This gear drives a robot's carriage along a fixed rack. Heights count downward from the shoulder of a vertical reducer shaft.

- The shaft is 14 mm in diameter and 30 mm long, with a 5 mm key from 2.5 to 27.5 mm whose top lies 9 mm from the axis. A 20 mm end plate, screwed to the shaft, holds the gear against the shoulder.
- The rack is module 2, 20°, and lies from 13 to 33 mm. It can be placed to suit the gear's pitch radius.
- Down to 3 mm the gear turns inside a 40 mm bore. The drive is lifted out with its gear through a 70 mm bore.
- The beam's top lies at 39 mm; end plate and screw head need 6 mm.
- At 600 rpm the carriage must reach 1.5 m/s.
- Tooth force: 250 N continuous, 750 N peak, both ways.
- Greased, in a dusty hall; 300 a year.

Speed fixes the tooth count. At 10 turns a second, 24 teeth of module 2 give π × 48 × 10 = 1,508 mm/s. The 52 mm tip circle passes the 70 mm bore, and 24 teeth need no undercut.

A 30 mm hub, 12.5 mm long, clears the 40 mm bore and carries the 18 mm toothed face down to the rack. They overlap by 17.5 mm. The whole gear is 30.5 mm long, 0.5 mm more than the shaft, so the end plate clamps the gear and not the shaft's end.

At peak the tooth root sees about 750 / (17.5 × 2 × 0.34) = 63 N/mm², which C45 bears without case-hardening. The keyway reaches 9.3 mm from the axis and leaves 5.7 mm of hub above it.

The blank is turned, with face and bore in one chucking so that they run true, then hobbed and broached. The teeth are thinned by 0.12 mm for backlash.

The model, in build123d:

```python
"""Traverse pinion. The shaft's shoulder is z = 0 and the gear hangs toward -Z, so heights below the shoulder are negative here."""

import math
from types import SimpleNamespace as Size
from build123d import *

REDUCER = Size(d=60, body=47, length=72, pilot=40, pilot_h=3, circle=52, collar=17, collar_h=5, shaft=14, shaft_l=30, carrier=44, carrier_z=(10, 37), sun=12, hub=36, hub_z=(38, 66), room=40, slit=1.5, pinch=(12, 58))
KEY = Size(width=5, length=25, seat=4, top=9.3)  # DIN 6885 for a 14 mm shaft
GEAR = Size(module=2, angle=20, backlash=0.12, width=18, hub=30, hub_l=12.5, lead_in=0.5)  # racks and pinions
TRAVERSE_TEETH = 24
TOOTH_PITCH = math.pi * GEAR.module
CUT = Mode.SUBTRACT


def outline(corners):
    """A polygon with the corners' radii."""
    with BuildSketch(mode=Mode.PRIVATE) as sketch:
        Polygon(*[c[:2] for c in corners], align=None)
        for a, b, radius in (c for c in corners if len(c) == 3):
            fillet(sketch.vertices().sort_by_distance((a, b, 0))[0], radius)
    return sketch.sketch


def block(xs, ys, zs, mode=Mode.ADD):
    with Locations((sum(xs) / 2, sum(ys) / 2, sum(zs) / 2)):
        Box(abs(xs[1] - xs[0]), abs(ys[1] - ys[0]), abs(zs[1] - zs[0]), mode=mode)


def turned(profile):
    """A solid of revolution about Z from a row of (radius, z)."""
    revolve(Plane.XZ * outline(profile), Axis.Z)


def across(size):
    return -size / 2, size / 2


def tooth_gap(teeth):
    """The gap between two involute flanks, about +X."""
    pitch, pressure = GEAR.module * teeth / 2, math.radians(GEAR.angle)
    base, root, beyond = pitch * math.cos(pressure), pitch - 1.25 * GEAR.module, pitch + 1.25 * GEAR.module

    def flank(radius, side):
        roll = math.acos(min(base / radius, 1))
        turn = (TOOTH_PITCH / 2 + GEAR.backlash) / (2 * pitch) + math.tan(roll) - roll - math.tan(pressure) + pressure
        return radius * math.cos(turn), side * radius * math.sin(turn)

    start = max(base, root)
    with BuildSketch(mode=Mode.PRIVATE) as gap:
        with BuildLine():
            for side in (-1, 1):
                Spline(*[flank(start + (beyond - start) * k / 6, side) for k in range(7)])
                if start > root:
                    Line(flank(root, side), flank(start, side))
            for radius in (root, beyond):
                Line(flank(radius, -1), flank(radius, 1))
        make_face()
    return gap.sketch


def pinion_blank(teeth):
    bore, hub, tip, c, length = REDUCER.shaft / 2, GEAR.hub / 2, GEAR.module * (teeth + 2) / 2, GEAR.lead_in, GEAR.hub_l + GEAR.width
    return [(bore, -c), (bore + c, 0), (hub - c, 0), (hub, -c), (hub, -GEAR.hub_l), (tip - c, -GEAR.hub_l), (tip, -GEAR.hub_l - c),
            (tip, c - length), (tip - c, -length), (bore + c, -length), (bore, c - length)]


teeth = TRAVERSE_TEETH

gap = tooth_gap(teeth)
with BuildPart() as gear:
    turned(pinion_blank(teeth))
    with BuildSketch(Plane.XY.offset(-GEAR.hub_l)), PolarLocations(0, teeth, 180 / teeth):
        add(gap)
    extrude(amount=-GEAR.width, mode=CUT)
    block((0, KEY.top), across(KEY.width), (0, -GEAR.hub_l - GEAR.width), CUT)

result = gear.part
```
